This part closes a helicopter's tail gearbox, carries the rotor shaft's outer bearing, and supports the lever fork that sets tail pitch. Datum: where the gear axes cross; x aft, y outward along the shaft, z up.

- Gearbox: open face at y = 15, reaching to x = 16 and z = ±15. Bore 22 mm. M3 threads at x = ±11.5, z = ±11.
- Shaft: 6 mm. Its 6 × 15 × 5 mm bearing lies from y = 15 to 20 and must not move outward.
- A sliding sleeve, 10.4 mm across, comes in to y = 22.7.
- Fork: two arms turn about a vertical axis at x = −28, y = 32, on M3 screws from above and below. They need supporting faces at z = ±19.5.
- The slider between the arms reaches forward to x = −10.2 and must stay clear. So must the 7.9 mm spacer that joins the arms, 10.5 mm aft of their axis: as they swing, it reaches forward to x = −21.7 and in to y = 26.
- Fork load, 2 mm beyond those faces: at the lower one up to 111 N along x with 231 N along y, at the upper one 107 N along y.
- Grease inside, dust outside; 40 a year.

Bearing and fork axis must stay true to each other, so both are cut in one aluminium part, milled from bar. A spigot 2 mm long and 21.96 mm across centres it in the gearbox, and four 3.4 mm holes take the screws.

The plate is 7 mm thick. The bearing's seat goes in from the gear side and stops at a 2 mm lip with an 11 mm hole, so the bearing cannot move outward. Only the bearing closes that hole, which leaves 2.5 mm all round the shaft: an open one would let the grease out and the dust in. So the bearing is a 696-2RS, of the same size, with a rubber seal on each side. The outer face lies at y = 22, 0.7 mm short of the sleeve's inmost point.

Two posts, 8 × 8 mm, rise at the front corners to y = 36. Their outer faces are the fork's supports at z = ±19.5, and one line of M3 thread through both keeps the arms on a common axis. The lower post is the worse loaded: 111 N sideways, 10 mm above the plate, and 231 N along the post, 6 mm off its centre, stress it to about 33 MPa. The posts end at x = −24, 2.3 mm short of the arms' spacer and 13.8 mm short of the slider.

CAD program (OpenSCAD, mm):

```openscad
// Gearbox cover. Holds the outer bearing, and has the two posts for the lever fork.

$fn = 96;
eps = 0.01;

SIDES = [-1, 1];
CLEAR_3 = 3.4;
BEARING_696 = [6, 15, 5];  // bore, outside, width
SEAT_696 = BEARING_696[1] - 0.01;  // M7
LEAD = 0.3;  // lead-in of the bearing's seat
CASE_HALF = 15;
CASE_BACK = 16;
CASE_CAVITY = 22;
COVER_T = 7;
COVER_SCREWS = [11.5, 11];
TAIL_CRANK = [-28, 32];  // the fork's pivot (x, y)
TAIL_CRANK_Z = -19.5;    // the lower post's underside

half = CASE_HALF;
post_x = TAIL_CRANK[0];
post_y = TAIL_CRANK[1];

function xy(corner) = [corner[0], corner[1]];

// Points of the arc of radius r that rounds corner b between a and c.
function arc(a, b, c, r, steps = 24) =
    let (
        u = (a - b) / norm(a - b),
        v = (c - b) / norm(c - b),
        h = acos(u * v) / 2,
        centre = b + (u + v) / norm(u + v) * r / sin(h),
        start = b + u * r / tan(h) - centre,
        from = atan2(start[1], start[0]),
        sweep = sign(u[1] * v[0] - u[0] * v[1]) * (180 - 2 * h)
    )
    [for (i = [0 : steps]) centre + r * [cos(from + sweep * i / steps), sin(from + sweep * i / steps)]];

// A face with corners [x, y] or [x, y, radius].
module outline(corners) {
    n = len(corners);
    polygon([
        for (i = [0 : n - 1])
            let (corner = corners[i])
            each len(corner) > 2
                ? arc(xy(corners[(i + n - 1) % n]), xy(corner), xy(corners[(i + 1) % n]), corner[2])
                : [corner]
    ]);
}

// A reamed or bored hole with its lead-in.
module seat(d, depth) {
    rotate_extrude()
        polygon([
            [0, -eps], [d / 2 + LEAD, -eps], [d / 2 + LEAD, 0],
            [d / 2, LEAD], [d / 2, depth], [0, depth]
        ]);
}

module plate() {
    lower = [
        [post_x - 4, TAIL_CRANK_Z],
        [post_x + 6, TAIL_CRANK_Z, 4],
        [-14, -half, 8],
        [CASE_BACK, -half, 5]
    ];
    upper = [
        for (i = [len(lower) - 1 : -1 : 0])
            let (c = lower[i])
            len(c) > 2 ? [c[0], -c[1], c[2]] : [c[0], -c[1]]
    ];
    translate([0, half + COVER_T, 0])
        rotate([90, 0, 0])
            linear_extrude(COVER_T)
                difference() {
                    outline(concat(lower, upper));
                    for (i = SIDES, j = SIDES)
                        translate([i * COVER_SCREWS[0], j * COVER_SCREWS[1]])
                            circle(d = CLEAR_3);
                }
}

module cover() {
    difference() {
        union() {
            plate();
            for (z = [TAIL_CRANK_Z, -TAIL_CRANK_Z - 8])
                translate([post_x - 4, half, z])
                    cube([8, post_y + 4 - half, 8]);
            translate([0, half - 2, 0])
                rotate([-90, 0, 0])
                    cylinder(d = CASE_CAVITY - 0.04, h = 2 + eps);
        }
        // for a 696-2RS: its seals close the hole round the shaft
        translate([0, half - 2, 0])
            rotate([-90, 0, 0])
                seat(SEAT_696, 2 + BEARING_696[2]);
        translate([0, half, 0])
            rotate([-90, 0, 0])
                cylinder(d = 11, h = COVER_T + eps);
        translate([post_x, post_y, TAIL_CRANK_Z - eps])
            cylinder(d = 3, h = -2 * TAIL_CRANK_Z + 2 * eps);
    }
}

cover();
```
